We need the small gear that takes the drive from a plastic wheel to a steel one, halfway through a winch servo's gear train. It turns freely on a hardened 2 mm pin. Datum is the fixed plastic face it rests on; the ceiling is 5.2 mm above.

The steel wheel has 36 teeth of module 0.4, 20°, profile shift -0.4, and lies between 2.9 and 5.0 mm, its axis 9.22 mm away, of which 0.02 is easing. The plastic wheel is still to be drawn. Its hub will fill the height from 0.1 to 2.3 mm, and it must turn with your gear without slipping. At stall 0.118 N m passes through, which is 59 N at the steel teeth; speed is up to 720 rpm, in grease. 20,000 a year.

The 9.2 mm working distance and the 36-tooth mate leave 10 teeth, shifted out by 0.4 module to match and to keep the undercut at their roots slight. At stall, 59 / (2.1 × 0.4) = 70 MPa, and root stress is up to 3.6 times that, so this is a job for steel: 42CrMo4, turned, reamed, hobbed and hardened to 50 HRC.

The same teeth run the full 5 mm, but over the lower 2.3 mm they are turned down from 5.08 to 4.5 mm across. These stub teeth key into the plastic hub, so the torque goes through their shape and not through friction. The full teeth above form a shoulder for the hub to stop on.

The steel reaches 0.1 mm below the hub, so it, and not the wheel, rubs on the resting face. Its height leaves 0.2 mm of end play. The bore is 2.03 mm, reamed before hardening; check its fit on the pin after heat treatment.

The model, in build123d:

```python
"""Second pinion."""

import math
from collections import namedtuple
from build123d import *

CHAMFER = 0.15
END_PLAY = 0.2
Gear = namedtuple("Gear", "module teeth shift short thin angle", defaults=[0, 0.1, 20])
PINION_2 = Gear(0.4, 10, 0.4, 0.05)


def tip_d(gear):
    return gear.module * (gear.teeth + 2 * (1 + gear.shift - gear.short))


def polar(radius, angle):
    return radius * math.cos(angle), radius * math.sin(angle)


GEAR_TOP = 35
REAMED_BORE = 2.03
WHEEL_2_Z = 25.7
BELL_H = 6.4
TOWER_TOP = 29.8
STUB_2_D = 4.5
PINION_2_H = GEAR_TOP - END_PLAY - TOWER_TOP
STUB_2_H = WHEEL_2_Z + BELL_H - TOWER_TOP
UP = (Align.CENTER, Align.CENTER, Align.MIN)


def teeth(gear, z=0, tip=None):
    """The outline of a spur gear at level z, one tooth on +x, with fully rounded roots; tip is the diameter of shortened teeth."""
    alpha, pitch_r = math.radians(gear.angle), gear.module * gear.teeth / 2
    base_r, root_r = pitch_r * math.cos(alpha), pitch_r - gear.module * (1.25 - gear.shift)
    foot_r = math.hypot(base_r, pitch_r * math.sin(alpha) - gear.module * (1 - gear.shift) / math.sin(alpha))
    tip_r = (tip or tip_d(gear)) / 2
    thick = (math.pi / 2 + 2 * gear.shift * math.tan(alpha) - gear.thin) / gear.teeth
    rolls = [(r, math.acos(base_r / r)) for r in (foot_r, (foot_r + tip_r) / 2, tip_r)]
    flank = [(r, thick + math.tan(alpha) - alpha - math.tan(roll) + roll) for r, roll in rolls]
    step, edges = 2 * math.pi / gear.teeth, []
    for middle in (k * step for k in range(gear.teeth)):
        rise, fall = [polar(r, middle - a) for r, a in flank], [polar(r, middle + a) for r, a in flank]
        land = (rise[2], polar(tip_r, middle), fall[2])
        root = (fall[0], polar(root_r, middle + step / 2), polar(foot_r, middle + step - flank[0][1]))
        edges += [Edge.make_three_point_arc(*arc) for arc in (rise, land, fall[::-1], root)]
    return Pos(0, 0, z) * Face(Wire(edges))


gear = PINION_2
height = PINION_2_H
stub_d = STUB_2_D
stub_h = STUB_2_H

with BuildPart() as pinion:
    extrude(teeth(gear, tip=stub_d), stub_h)
    Cone(stub_d / 2 - CHAMFER, stub_d / 2 - CHAMFER + stub_h, stub_h, align=UP, mode=Mode.INTERSECT)
    extrude(teeth(gear, stub_h), height - stub_h)
    Hole(REAMED_BORE / 2)
    Cone(REAMED_BORE / 2 + CHAMFER, REAMED_BORE / 2, CHAMFER, align=UP, mode=Mode.SUBTRACT)

result = pinion.part
```
